Players must see which way a ball-shaped drone points, and a later version will carry a camera there. This is the housing under the nose. Datum: craft centre, z up, nose −y, mm.

It hangs from a spar whose underside is at z −3.5, on two 2 mm screws at y −48 and −68 driven from below. The battery holder's front, 23 wide, stands at y −41. The cage's inner wall is at radius 94 at z −29.5; keep 4 away. A separate lid closes the housing from below, and its two screw wells press up against the inside of the roof. For now a dummy lens with a 5.9 peg closes the front, centred at z −25.3.

The tool may have one side slide. There is no load beyond the housing's own weight in a crash. 50,000 a year.

With a lid below, the housing can be a plain shell open at the bottom: black ABS, injection moulded, 1.1 mm thick. Its side draft is 0.7°, which costs little room over 26 mm of height.

It is 23 mm wide to line up with the battery holder, and runs from y −41.2 to −88.5. The front corners then lie at a radius of about 89 mm, about 5 mm inside the cage. At y −75 the roof steps down to z −17, which gives the nose a lower snout.

The tool's one slide comes from the front. It forms the 6 mm lens hole, and two oval dimples in the step's face with the same movement. The roof has only two clearance holes. The lid's wells clamp it against the spar, so it needs no bosses of its own, and the room ahead of the wells stays free for a camera. Its lead will still need a hole.

The model, in CadQuery:

```python
"""Nose pod."""

import math
import cadquery as cq

DRAFT = 1
SCREW_CLEAR = 2.2
WALL = 1.1
RIM_Z = -3.5
NOSE_W, NOSE_Y = 23, -41
POD_SCREWS = [(0, -48), (0, -68)]
POD_STEP_Y = -75
POD_FRONT_Y = -88.5
POD_STEP_Z = -17
POD_LOW = -29.5
POD_DRAFT = 0.7
LENS_Z = -25.3
LENS_PEG = 6


def posts(places, radius, start, end, draft=DRAFT):
    """Round bosses or core pins, narrowing from start to end."""
    height = abs(end - start)
    tip = radius - height * math.tan(math.radians(draft))
    radii = (radius, tip) if end > start else (tip, radius)
    post = cq.Solid.makeCone(*radii, height)
    return (
        cq.Workplane("XY", origin=(0, 0, min(start, end)))
        .pushPoints(places)
        .eachpoint(lambda loc: post.moved(loc))
    )


def pod_room(inset):
    """The pod's outer body, or with inset the room in it."""
    width, rear = NOSE_W - 2 * inset, NOSE_Y - 0.2 - inset
    front = POD_FRONT_Y + inset
    outline = cq.Sketch().rect(width, rear - front).vertices().fillet(3 - inset).reset()
    head = (
        cq.Workplane("XY", origin=(0, (front + rear) / 2, POD_LOW))
        .placeSketch(outline)
        .extrude(RIM_Z - inset - POD_LOW, taper=POD_DRAFT)
    )
    corner = (POD_STEP_Y + 1.4 * inset - 0.3, POD_STEP_Z - inset)
    step = (
        cq.Workplane("YZ")
        .polyline([
            (POD_FRONT_Y - 1, POD_STEP_Z - inset - 1),
            corner,
            (POD_STEP_Y + 1.4 * inset, 0),
            (POD_FRONT_Y - 1, 0),
        ])
        .close()
        .extrude(NOSE_W, both=True)
        .edges("|X")
        .edges(cq.selectors.NearestToPointSelector((0, *corner)))
        .fillet(1 + inset)
    )
    return head.cut(step)


lens_hole = (
    cq.Workplane("XZ", origin=(0, POD_FRONT_Y + 2, 0))
    .center(0, LENS_Z)
    .circle(LENS_PEG / 2)
    .extrude(3)
)

# two oval dimples
dimples = (
    cq.Workplane("XZ", origin=(0, POD_STEP_Y + 0.2, 0))
    .pushPoints([(-6.5, -8), (6.5, -8)])
    .slot2D(5, 2.6)
    .extrude(2)
)

result = (
    pod_room(0)
    .cut(pod_room(WALL))
    .cut(posts(POD_SCREWS, SCREW_CLEAR / 2 + 0.02, RIM_Z, RIM_Z - WALL))
    .cut(lens_hole)
    .cut(dimples)
)
```
